A sprung castor under a truck slides up and down on this stem. From the castor's mounting face, 158 mm above the floor, the fixed guide begins at 6 mm and holds two plain bushes, 40 mm long, at 7 and 103 mm; standard bores up to 40 mm fit. An M16 x 50 screw comes through the 19 mm mounting plate. At the top, an M16 x 40 screw with a 3 mm washer rests on the guide at 144 mm when the castor is down; at assembly it must draw in a spring that is 20 mm too long for its space. The castor rolls under up to 4.4 kN, trails by 25 mm and is pushed sideways with 1.3 kN at the floor. Dust gets in. 400 a year.

The stem is a slide and a bending beam at once. It is turned from 42CrMo4 and ground centreless, because bushes wear on a rough surface. The bar has no shoulder, so it can be ground from end to end.

I take the largest bore the guide allows, 40 mm, and make the stem 39.96. At the lower bush the moment is 1.3 kN x 165 mm + 4.4 kN x 25 mm, about 325 N m, and the stress round the threaded hole is 53 MPa. The wide end face also keeps the joint to the mounting plate shut.

The length of 143.8 mm sets the castor's lowest position. Both ends have M16 threads 42 mm deep. At the top, the screw still grips 17 mm when the spring is at its free length, and then draws it in. Both ends are alike, so the stem goes in either way.

The model, in OpenSCAD:

```openscad
// Castor stem.

$fn = 96;

T2 = 2.28;
T19 = 19.05;
PITCH = 2;  // M16
SLIP = 0.04;
eps = 0.01;

DECK_Z = 328;
CASTOR_H = 130;
SHIMS = 4;  // one comes out for each of its thicknesses that the drive wheel's tread loses
STEM_D = 40;
STEM_THREAD = 42;
STEM_CHAMFER = 1;
GUIDE_RECESS = [54, 26];
CASTOR_FOOT_Z = CASTOR_H + SHIMS * T2;
STEM_Z = CASTOR_FOOT_Z + T19;
STEM_L = DECK_Z - STEM_Z - GUIDE_RECESS[1];

// A blind tapped hole, down from z = 0; drilled three pitches deeper.
module blind_thread(d, depth) {
    core = (d - PITCH) / 2;
    deep = depth + 3 * PITCH;
    rotate_extrude()
        polygon([
            [0, eps], [d / 2, eps], [d / 2, -depth],
            [core, -depth], [core, -deep], [0, -deep - core / tan(59)]
        ]);
}

// A cylinder on z = 0 with both of its rims chamfered.
module chamfered_cylinder(r, h, c) {
    rotate_extrude()
        polygon([[0, 0], [r - c, 0], [r, c], [r, h - c], [r - c, h], [0, h]]);
}

module stem() {
    difference() {
        chamfered_cylinder((STEM_D - SLIP) / 2, STEM_L, STEM_CHAMFER);
        rotate([180, 0, 0]) blind_thread(16, STEM_THREAD);
        translate([0, 0, STEM_L]) blind_thread(16, STEM_THREAD);
    }
}

stem();
```
